A small battery excavator needs ballast at its tail, which is also its rear bumper. Sizes are from the slewing axis and the deck's top.

- At least 190 kg, its centre at least 850 mm behind the axis.
- Body line: 490 mm to each side, 1,000 mm behind, corners of 200 mm radius. Below 42 mm height it leans in by 18 mm.
- Side skirts end 796 mm behind.
- From 322 mm up, a sheet hood covers it, its inner face 2 mm inside the body line. Stay below 750 mm.
- A steel plate, welded to the frame before the ballast goes in, roofs this space 789 mm up, out to the hood.
- Battery in front: 772 × 352 mm over its bands, middle 733 mm behind, corners of 46 mm radius.
- Deck: clearance holes for M16 at ±85 and ±255 mm, 12 mm dowels at ±170 mm, all 960 mm behind.
- It is slung in by crane. 300 a year.

The room is a curved slot between battery and body line, and it has to hold as much mass as possible. Sand-cast iron fills such a shape in one piece; stacked plate would waste the corners.

The section is 58 mm thick at the crease, 42 mm above the deck, and has 1.2° of draft up from there. Its top is 592 mm above the deck. About 27,000 mm² × 1,120 mm × 7.2 g/cm³ gives some 215 kg, centred about 940 mm behind the axis. The battery keeps about 20 mm of room.

Where the hood begins, the outside steps in to 8 mm behind the body line, so rough iron does not touch the sheet.

Four M16 threads in the underside take bolts through the deck. Two 14 mm holes drop loosely over the dowels and guide it into place. Two more M16 threads in the top, in the corners, take eye bolts for the crane. The fixed plate lies 197 mm above them, so straight slings cannot lower the weight in: the crane needs a C-hook that reaches in under the plate from behind, with a crossbar that holds both eye bolts from straight above. Slings spread from a single point under the plate would lie more than 60° out of plumb, which is too flat.

These two threads lie at ±383 mm, 942 mm behind the axis, in line with the centre of mass and in the middle of the wall. Nearer the ends, at ±416 mm, they would lie 28 mm ahead of the centre of mass. The weight would then hang almost 5° out of plumb, and its foot would swing some 50 mm forward, which is more than the battery's room.

CAD program (CadQuery, mm):

```python
"""Counterweight. It wraps the battery, and rises inside the rear hood.

The origin is on the slewing axis at the ground, with +y to the rear; the deck's top is at z = 467.88.
"""

import math
import cadquery as cq

T16 = 15.88
HALF = 490
TAIL = 1000
TAIL_RADIUS = 200
SKIRT_LEAN = 18
DECK_Z = 452
CREASE_Z = 510
WAIST_Z = 788
DECK_TOP = DECK_Z + T16
TAIL_Y = TAIL - TAIL_RADIUS
WEIGHT_WALL, WEIGHT_TOP, WEIGHT_INSET, WEIGHT_DRAFT = 58, 1060, 8, 1.2  # wall at the crease, height of the top, inset under the hood, draft in degrees
WEIGHT_HOLE, WEIGHT_BOLTS, WEIGHT_EYES = 42, [(x, TAIL - 40) for x in (-255, -85, 85, 255)], [(x, 942) for x in (-383, 383)]  # the last take eye bolts, in line with the centre of mass
DOWEL = 12
WEIGHT_DOWELS = [(x, TAIL - 40) for x in (-170, 170)]

SIDE_VIEW = "YZ"  # sketch in y and z, extrude to +x

drilled = True

slope, middle, inside = math.tan(math.radians(WEIGHT_DRAFT)), HALF - TAIL_RADIUS, TAIL_RADIUS - WEIGHT_WALL
waist, lip = TAIL_RADIUS - (WAIST_Z - CREASE_Z) * slope, TAIL_RADIUS - WEIGHT_INSET
outer = [(TAIL_RADIUS - SKIRT_LEAN, DECK_TOP), (TAIL_RADIUS, CREASE_Z), (waist, WAIST_Z - 3), (lip, WAIST_Z), (lip - (WEIGHT_TOP - WAIST_Z) * slope, WEIGHT_TOP)]
inner = [(inside + abs(z - CREASE_Z) * slope, z) for z in (WEIGHT_TOP, CREASE_Z, DECK_TOP)]
section = cq.Sketch().polygon([*outer, *inner, outer[0]]).vertices(">XY").fillet(3).reset()

straight = cq.Workplane(SIDE_VIEW, origin=(0, TAIL_Y, 0)).placeSketch(section).extrude(middle)
corner = cq.Workplane(SIDE_VIEW, origin=(middle, TAIL_Y, 0)).placeSketch(section).revolve(90, (0, 0, 0), (0, -1, 0))
# draft on its ends
ends = (
    cq.Workplane(SIDE_VIEW)
    .polyline([(TAIL_Y - 9, DECK_Z), (TAIL_Y + 2.5, DECK_Z), (TAIL_Y + 1, CREASE_Z), (TAIL_Y + 13, WEIGHT_TOP + 9), (TAIL_Y - 9, WEIGHT_TOP + 9)])
    .close()
    .extrude(HALF + 9)
)
part = straight.union(corner).cut(ends).mirror("YZ", union=True)

for d, z, way, centres in [(16, DECK_TOP, 1, WEIGHT_BOLTS), (DOWEL + 2, DECK_TOP, 1, WEIGHT_DOWELS), (16, WEIGHT_TOP, -1, WEIGHT_EYES)] * drilled:
    drill = (
        cq.Workplane("XZ")
        .polyline([(0, 0), (d / 2, 0), (d / 2, way * WEIGHT_HOLE), (0, way * (WEIGHT_HOLE + 0.3 * d))])
        .close()
        .revolve(360, (0, 0, 0), (0, 1, 0))
    )
    for centre in centres:
        part = part.cut(drill.translate((*centre, z)))

result = part
```
